The cap closes the output side of a prosthetic elbow's gear drive and carries the forearm's bearing. All depths are from its outer face; the moving forearm plate passes 0.5 mm outside this. The cap goes into a case of 62.3 bore. The gear's fixed ring, 60 across and 5 thick, begins at 13 deep and has eight M3 screw holes on a 54 circle; the cap must be centred on it and clamp it. A flexing cup, 43 across, works inside and ends 5.9 deep. The output shaft passes with a 32 mm shoulder and runs in a bearing of 30 × 37 × 4. A hardened 5 × 8 pin, 22.5 from the axis, ends the elbow's travel. It must stand 3 mm out of the face and take 690 N at the motor's limit, and must not reach into the cup's room. Yearly need: one.

The stop pin decides the material. Its load acts about 4 mm out from the middle of a hole that is 4.8 mm deep to the cup's room. The hole's edge sees roughly 690/(5×4.8) + 6×2,760/(5×4.8²) = 170 MPa at the motor's limit alone, so I use 7075, which leaves room for a blow.

The cap is turned and bored from both ends. A room of 45 bore gives the cup 1 mm all round, and its roof, 4.8 deep, leaves 1.1 over the end. The bearing's seat is 37.03, for bonding, and 4 deep; a ledge of 35 bore carries the outer ring and clears the shaft's shoulder.

A thin rim reaches 2 mm over the gear ring and centres the cap on it. Eight countersunk through holes clamp the ring with nothing standing toward the forearm.

The pin's hole is reamed to 4.98 for a press fit, midway between two screws and 1.5 mm from the bearing seat. The pin goes in until it is flush with the roof, so 3.2 mm stands out.

CAD program (FreeCAD, mm):

```python
"""Output cap. z runs outward along the elbow's axis from the middle of the case: the outer face lies at z = 28.5 (CASE_HALF), and a depth d at z = 28.5 - d."""

import math
import FreeCAD as App
import Part
from FreeCAD import Vector

CLEARANCE = {1.6: 1.8, 2: 2.4, 2.5: 2.9, 3: 3.4, 4: 4.5}
SUNK_HEAD = 2.24
LEAD = 0.3
PRESS, BOND = 0.02, 0.03  # interference of a pressed seat, play of a bonded one
BEARINGS = {"684": (4, 9, 4), "MR106": (6, 10, 3), "7196": (6, 15, 5), "6700": (10, 15, 4), "6706": (30, 37, 4), "6804": (20, 32, 7), "71804": (20, 32, 7), "6808": (40, 52, 7), "71900": (10, 22, 6)}
SHORT_PIN = (5, 8)
WAVE_17 = dict(d=60, width=5, length=12.5, cup=43, room=45, boss=27.2, boss_t=1.7, bore=11, ring_screws=(3, 54, 8), boss_screws=(4, 19.5, 8))
CASE_HALF = 28.5
DRIVE_D = 62
SPLINE_LIP = 2
WAVE_Z = 10.5
OUTPUT_BEARING_Z = 24.5
WAVE_SCREWS_AT = 22.5
CUP_ROOF = OUTPUT_BEARING_Z - 0.8  # the room in which the flexspline works ends here; the stop pin is pressed in flush with it, against a plug
ELBOW_STOP_R = 22.5
ELBOW_STOP_AT = 180
ELBOW_STOP_DEPTH = 6.3


def polar(r, angle):
    return r * math.cos(math.radians(angle)), r * math.sin(math.radians(angle))


def spaced(count, start=0):
    return [start + 360 * k / count for k in range(count)]


def circle_of(r, angles, z):
    return [Vector(*polar(r, a), z) for a in angles]


def turned(*corners):
    """Revolves a half section about z: corners (diameter, z), or (diameter, z, chamfer)."""
    points = []
    for k, corner in enumerate(corners):
        before, p, after = (Vector(c[0] / 2, 0, c[1]) for c in (corners[k - 1], corner, corners[(k + 1) % len(corners)]))
        points += [p + (q - p).normalize() * corner[2] for q in (before, after)] if len(corner) == 3 else [p]
    section = Part.Face(Part.makePolygon(points + [points[0]]))
    return section.revolve(Vector(0, 0, 0), Vector(0, 0, 1), 360)


def drilled(places, d, depth, sunk=0):
    """Holes into a face; sunk: the size of the ISO 10642 screw whose head they take."""
    head = SUNK_HEAD * sunk
    mouth = [(0, 0), (head, 0), (d, (d - head) / 2)] if sunk else [(0, 0), (d, 0)]
    tool = turned(*mouth, (d, -depth), (0, -depth))
    return [tool.translated(place) for place in places]


def cleared(places, size, depth, sunk=False):
    return drilled(places, CLEARANCE[size], depth, sunk=size * sunk)


def ring_screws(wave, z):
    """The bolt circle of a circular spline, at a height z."""
    _, circle, count = wave["ring_screws"]
    return circle_of(circle / 2, spaced(count, WAVE_SCREWS_AT), z)


seat, face, ledge = BEARINGS["6706"][1] + BOND, WAVE_Z + WAVE_17["width"], CUP_ROOF
cap = turned((WAVE_17["room"], face), (WAVE_17["d"], face), (WAVE_17["d"], face - SPLINE_LIP, LEAD), (DRIVE_D, face - SPLINE_LIP), (DRIVE_D, CASE_HALF, LEAD), (seat, CASE_HALF, LEAD), (seat, OUTPUT_BEARING_Z),
             (35, OUTPUT_BEARING_Z), (35, ledge), (WAVE_17["room"], ledge))
cap = cap.cut(cleared(ring_screws(WAVE_17, CASE_HALF), 3, CASE_HALF - face, sunk=True))
cap = cap.cut(drilled(circle_of(ELBOW_STOP_R, [ELBOW_STOP_AT], CASE_HALF), SHORT_PIN[0] - PRESS, ELBOW_STOP_DEPTH))

result = cap
Part.show(result)
```
